- Carries a tractor's handlebar and tilts in a fork on the stem.
- Datum: the tilt axis, crosswise, and the fork's middle plane.
- Handlebar: 22 mm tube, crosswise, 339 mm behind the axis, to be welded on.
- Fork: 76 mm between its cheeks. On the right, two toothed discs, each 9 mm thick, fill the space between arm and cheek; one is welded to the arm.
- Clamp pin: 12 mm on the right, stepping up to 19.9 mm at 17.5 mm right of the middle. A lever outside the right cheek draws it to the right, and this must press the teeth together. A 5 mm hole crosses the pin at the middle plane, so that it can be kept from turning.
- Load: 300 N down at the grips, up to 633 mm behind the axis.
- 3,000 a year, used outdoors.

The teeth leave 76 / 2 - 18 = 20 mm from the middle to the arm's right face, so a 40 mm square tube fits. Its flat side also seats the toothed disc squarely. It is S235 with 2.5 mm walls, sawn, milled and drilled.

The two pivot holes differ. The right wall has 12.5 mm and the left 20 mm, so the pin's step enters from the left and bears on the inside of the right wall. Tightening therefore presses that wall straight onto the teeth, and doesn't squash the tube. A 5 mm hole from top to bottom takes a roll pin through the clamp pin.

At the pivot the load makes 300 x 0.633 = 190 N m. With all holes taken out the tube bears about 55 MPa.

The rear end is milled to a 22.2 mm half-round, which gives the handlebar a close seat for its weld.

CAD program (OpenSCAD, mm):

```openscad
// Handle arm.

$fn = 96;

ARM_LENGTH = 339;
ARM_BOX = 40;
ARM_WALL = 2.5;
ARM_END = 22;
ARM_R = 5;
BAR_D = 22;

module rounded_square(size, r) {
    offset(r = r) square(size - 2 * r, center = true);
}

module arm() {
    translate([-ARM_LENGTH, 0, 0])
        rotate([90, 0, 90])
            linear_extrude(ARM_LENGTH + ARM_END)
                difference() {
                    rounded_square(ARM_BOX, ARM_R);
                    rounded_square(ARM_BOX - 2 * ARM_WALL, ARM_R - ARM_WALL);
                }
}

difference() {
    arm();
    rotate([90, 0, 0]) cylinder(h = 30, d = 12.5);
    rotate([-90, 0, 0]) cylinder(h = 30, d = 20);
    cylinder(h = 60, d = 5, center = true);
    translate([-ARM_LENGTH, 0, 0])
        rotate([90, 0, 0])
            cylinder(h = 60, d = BAR_D + 0.2, center = true);
}
```
